A microphone on a circuit board hears through a pinhole in the cover in front of it. This part leads the sound across and shuts out noise from inside the housing, which holds motors and a speaker.

- Capsule: 4.0 mm across, 1.5 mm tall, soldered to the board.
- Cover: a flat round seat, 6.0 mm across, 3.4 mm above the board and in line with the capsule. A 2.8 mm duct starts in its middle and leads to the pinhole.
- Free space round the capsule's axis: 5 mm radius.
- The part must stay on the capsule while the board is turned over and fitted.
- The distance from board to cover can vary by a few tenths.
- -10 to 50 °C, 50,000 a year.

A seal between two hard parts whose distance varies has to be soft and taller than the gap. I make it 4.1 mm tall for a 3.4 mm space, so it is squeezed by 0.7 mm and still presses when the gap is a few tenths too wide. Silicone keeps its spring over the whole temperature range.

The lower bore is 3.68 mm, 8% under the capsule, so the boot grips by its own stretch and stays on while the board is handled. Above the capsule the bore steps in to 2.8 mm, the same as the cover's duct, so the sound meets no ledge there.

The outside is 6.0 mm at the foot and 5.8 mm at the top, so the end lies fully on its seat. It is pressed in a simple two-part mould; the soft material lets the stepped bore come off its core.

The part in CadQuery (millimetres):

```python
"""Microphone boot. Seals the capsule to the pinhole."""

import cadquery as cq

FACE_BOARD_Y = -60.0
BOOT_D = 6.0
BOOT_SEAT_Y = -63.4
DUCT_D = 2.8
MIC_D = 4.0
MIC_H = 1.5

height, grip_r = FACE_BOARD_Y - BOOT_SEAT_Y + 0.7, 0.92 * MIC_D / 2
boot = (
    cq.Workplane("XZ")
    .polyline([
        (grip_r, 0),
        (BOOT_D / 2, 0),
        (BOOT_D / 2 - 0.1, height),
        (DUCT_D / 2, height),
        (DUCT_D / 2, MIC_H),
        (grip_r, MIC_H),
    ])
    .close()
    .revolve(360, (0, 0, 0), (0, 1, 0))
)

result = boot
```
